An operator of a changeover switch faces this panel, which closes the drive box round the handle's pointer, a key switch and a padlock lever. From the shaft's axis and the panel's outer face, in mm, the frame offers flanges at y 89 and −77, and a cover and a tray lie 1.5 outside them; the cover's 10.2 wide screw dimples reach the upper flange at x −10 and 49.5, 14 back, M4 screws enter below at the same places, and one more at x 22, 10 back, must earth the panel. The pointer's hub sweeps a 24.5 circle at the axis, the key switch at (57.5, 0) has a 19 thread with side flats 16 apart, the 2.5 thick lever slides at x −30 from y −48 to −16, a 44.5 × 42 label lies at (57, 65), and neighbours stand at x −46 and 84 (3,000 yearly, indoors).

Frame and covers leave a 1.5 mm gap above and below, so the panel is a U of 1.5 mm DC01 whose flanges slip into it. It is laser cut, folded and powder coated; the screw seats stay bare, because the screw at x 22 has to earth it.

The upper flange has 11 mm holes, so the cover's dimples pass through and stand on the frame itself. The lower one has 4.5 mm holes for M4. Both flanges stop about 3 mm short of the face's ends, which keeps them clear of the bends in cover and tray.

In the face, a 26 mm hole leaves 0.75 mm round the pointer's turning hub. The key switch's hole is 19.2 mm with flats 16.2 mm apart, so the switch cannot turn with its key. The lever's slot, 5 × 35 mm, leaves 1.25 mm on each side, so that the lever does not rub off the paint.

The part in CadQuery (millimetres):

```python
"""Drive front.

X and Y run from the shaft's axis. Z runs forward from the switch's mounting face, so the panel's outer face lies at Z = 218.
The decks are the two contact blocks of the switch, one before the other.
"""

import cadquery as cq

PLAY = 0.2  # a side, on moulded and laser-cut faces
CLEAR = {3: 3.2, 4: 4.5, 5: 5.5, 6: 6.6}  # ISO 273 clearance holes
SKIN = 1.5  # drive covers
DECK_PITCH = 102
REAR = 48  # depth of the back of deck I
FRONT = REAR + DECK_PITCH  # the same of deck II
BASE_DEPTH = 58
COVER_DEPTH = 10
COVER_SEAT = FRONT + BASE_DEPTH
BOX_LEFT, BOX_RIGHT, BOX_BOTTOM, BOX_TOP = -45.5, 85.5, -80, 92
BOX_FRONT = COVER_SEAT + COVER_DEPTH
FRONT_SCREWS = [(-10, 204), (49.5, 204)]
BOND_SCREW = (22, 208)  # below: holds and earths the drive front
DIMPLE_HOLE = 11
POINTER_HOLE = 26
KEY_SWITCH = (57.5, 0)
KEY_THREAD = 19
KEY_FLATS = 16
PADLOCK_X = -30
PADLOCK_BOTTOM = -48
PADLOCK_SLOT = (5, 35)


def block(x0, x1, y0, y1, z0, z1):
    return cq.Workplane("XY").box(x1 - x0, y1 - y0, z1 - z0, centered=False).translate((x0, y0, z0))


top, bottom = BOX_TOP - 1.5 * SKIN, BOX_BOTTOM + 1.5 * SKIN
back = FRONT_SCREWS[0][1] - 9

# The flanges end short of the corners, to clear the covers' bends
left, right = BOX_LEFT + 2 * SKIN, BOX_RIGHT - 3 * SKIN
outside = (
    block(left, right, bottom - SKIN / 2, top + SKIN / 2, back, BOX_FRONT)
    .faces(">Z").edges("|X").fillet(1 + SKIN)
)
inside = (
    block(left, right, bottom + SKIN / 2, top - SKIN / 2, back, BOX_FRONT - SKIN)
    .faces(">Z").edges("|X").fillet(1)
)
plate = block(BOX_LEFT, BOX_RIGHT - SKIN - PLAY, bottom + 2.5, top - 2.5, BOX_FRONT - SKIN, BOX_FRONT)

# Holes in the flanges at the box's top and bottom
dimple_holes = (
    cq.Workplane("XZ", origin=(0, BOX_TOP, 0))
    .pushPoints(FRONT_SCREWS).circle(DIMPLE_HOLE / 2).extrude(7)
)
screw_holes = (
    cq.Workplane("XZ", origin=(0, BOX_BOTTOM, 0))
    .pushPoints([*FRONT_SCREWS, BOND_SCREW]).circle(CLEAR[4] / 2).extrude(-7)
)

# Openings in the face
pointer_hole = cq.Workplane("XY", origin=(0, 0, BOX_FRONT - SKIN)).circle(POINTER_HOLE / 2).extrude(SKIN)
# A round hole with two flats, which keep the key switch from turning
key_hole = (
    cq.Workplane("XY", origin=(*KEY_SWITCH, BOX_FRONT - SKIN))
    .circle((KEY_THREAD + PLAY) / 2).extrude(SKIN)
    .intersect(
        cq.Workplane("XY", origin=(*KEY_SWITCH, BOX_FRONT - SKIN))
        .rect(KEY_FLATS + PLAY, 2 * KEY_THREAD).extrude(SKIN)
    )
)
padlock_slot = (
    cq.Workplane("XY", origin=(PADLOCK_X, PADLOCK_BOTTOM - 1 + PADLOCK_SLOT[1] / 2, BOX_FRONT - SKIN))
    .rect(*PADLOCK_SLOT).extrude(SKIN)
)

result = (
    outside.cut(inside)
    .union(plate)
    .cut(dimple_holes)
    .cut(screw_holes)
    .cut(pointer_hole)
    .cut(key_hole)
    .cut(padlock_slot)
)
```
